A plasma source has a bare aluminium port plate at its gas inlet and another at its outlet. Each bore needs a replaceable lining against atomic fluorine, with a clear passage of 25 mm. Take the KF40 sealing face as datum. The plate has a 41.2 mm recess, 4.5 mm deep, then an M30 x 1 thread 11 mm long, then a plain 29 mm bore to its underside at 31 mm, where the plasma block begins. A KF40 centring ring must find a recess 2.5 mm deep above the lining. The lining must come out from the port side without dismantling the plate. 800 a year are wanted.

A turned sleeve of 6061-T6 with 50 µm of hard anodising resists the gas and expands with its plate.

Its 41 mm flange is 2 mm thick: it fills the 4.5 mm recess to leave the 2.5 mm that the centring ring needs. The 25 mm bore continues the block's channel without a step.

The sleeve reaches 26.2 mm below the flange and stops 0.3 mm short of the block, so the flange seats first. That gap also vents the space behind the sleeve, which is 28.6 mm across in a 29 mm bore. The thread is 7 mm long and starts 2 mm under the flange, after a relief for the tool. Cut to 6g, it could jam: half of the anodising grows outward, 25 µm on each flank, which adds 0.1 mm to the pitch diameter, and a 6g thread may have only 0.026 mm of play in its 6H mate. So before anodising its pitch diameter is cut 0.1 mm smaller, and its outside diameter 0.05 mm smaller, since the crests grow too. The finished thread is then M30 x 1, 6g.

Two 2 mm holes through the flange take a pin spanner. At 16.2 mm radius they just miss the thread.

The part in CadQuery (millimetres):

```python
"""Port ring. Lines the port plate's bore, and forms the floor of the KF40 recess. A pin spanner turns it.

z = 0 is the underside of the flange, 4.5 mm below the KF40 sealing face; the port is up.
PLATE_T and FACE_DEPTH count from the plate's outer face, 1 mm above the sealing face.
"""

import cadquery as cq

PLATE_T = 32
FACE_DEPTH = 1
KF_DEPTH = 2.5
RING_D, RING_T, PIN_D, PIN_R = 41, 2, 2, 16.2
RING_M = 30  # x 1, 6g after anodising; cut before it with 0.1 less pitch diameter and 0.05 less outside diameter
RING_THREAD = 9
RING_SKIRT = 28.6
RING_RELIEF = 2
RING_SEAT = FACE_DEPTH + KF_DEPTH + RING_T
RING_L = PLATE_T - RING_SEAT - 0.3
BORE = 25


def turned(*profile):
    """Revolves an outline of (radius, z) about z."""
    return cq.Workplane("XZ").polyline(profile).close().revolve(360, (0, 0, 0), (0, 1, 0))


r, m, skirt = BORE / 2, RING_M / 2, RING_SKIRT / 2
result = (
    turned((r, RING_T), (RING_D / 2, RING_T), (RING_D / 2, 0), (skirt, 0), (skirt, -RING_RELIEF), (m, -RING_RELIEF),
           (m, m - skirt - RING_THREAD), (skirt, -RING_THREAD), (skirt, -RING_L), (r, -RING_L))
    .faces(">Z").workplane(origin=(0, 0, RING_T))
    .pushPoints([(0, PIN_R), (0, -PIN_R)])
    .hole(PIN_D)
)
```
